In a flexible surgical endoscope, two bending segments meet at a short stiff piece. There, two stainless end rings, 7 mm across and 1 mm thick, stand 2 mm apart face to face on one axis. Join them rigidly.

Four 0.5 mm rods pass through, centred 2.7 mm from the axis, and must slide freely. The camera's cable and light fibres fill the middle. A rubber skin with a 7.05 mm bore is bonded over the outside, so nothing may stand out. The bending drives can put 0.4 N m across the joint. The endoscope goes into the body and is steam-sterilised. One in each system, 40 systems a year.

Rods inside and skin outside leave little more than half a millimetre of wall: the rods reach 2.95 mm from the axis, and the rings end at 3.5. A plain tube, 7 mm outside and 6.2 inside, uses that space. Its 0.4 mm wall leaves the rods 0.15 mm of room.

It is strong enough: the section modulus is 13 mm³, so 0.4 N m gives 400/13 = 31 MPa.

Stainless 304 matches the rings, so it can be laser-welded to both, and it stands steam. The piece is sawn 2 mm long from thin drawn tube, with no other features. Its outside lines up with the rings, so the skin lies on one smooth cylinder.

The model, in FreeCAD:

```python
"""Scope link. z = 0 is the first ring's far face, so the tube runs from z = 1 to z = 3, between the rings."""

import FreeCAD as App
import Part
from FreeCAD import Vector

RING_OD = 7
RING_T = 1
SCOPE_SNAKE = (26, 55, 8, 26, -67, (3, 3))
CRIMP_L = 3
ANCHOR_L = RING_T + CRIMP_L  # the stiff piece's length before the two rings, where the first segment's own rods end


def tube(d, bore, z0, z1):
    """A ring."""
    base = Vector(0, 0, z0)
    return Part.makeCylinder(d / 2, z1 - z0, base).cut(Part.makeCylinder(bore / 2, z1 - z0, base))


length = SCOPE_SNAKE[2] - ANCHOR_L

link = tube(RING_OD, 6.2, RING_T, length - RING_T)

result = link
Part.show(result)
```
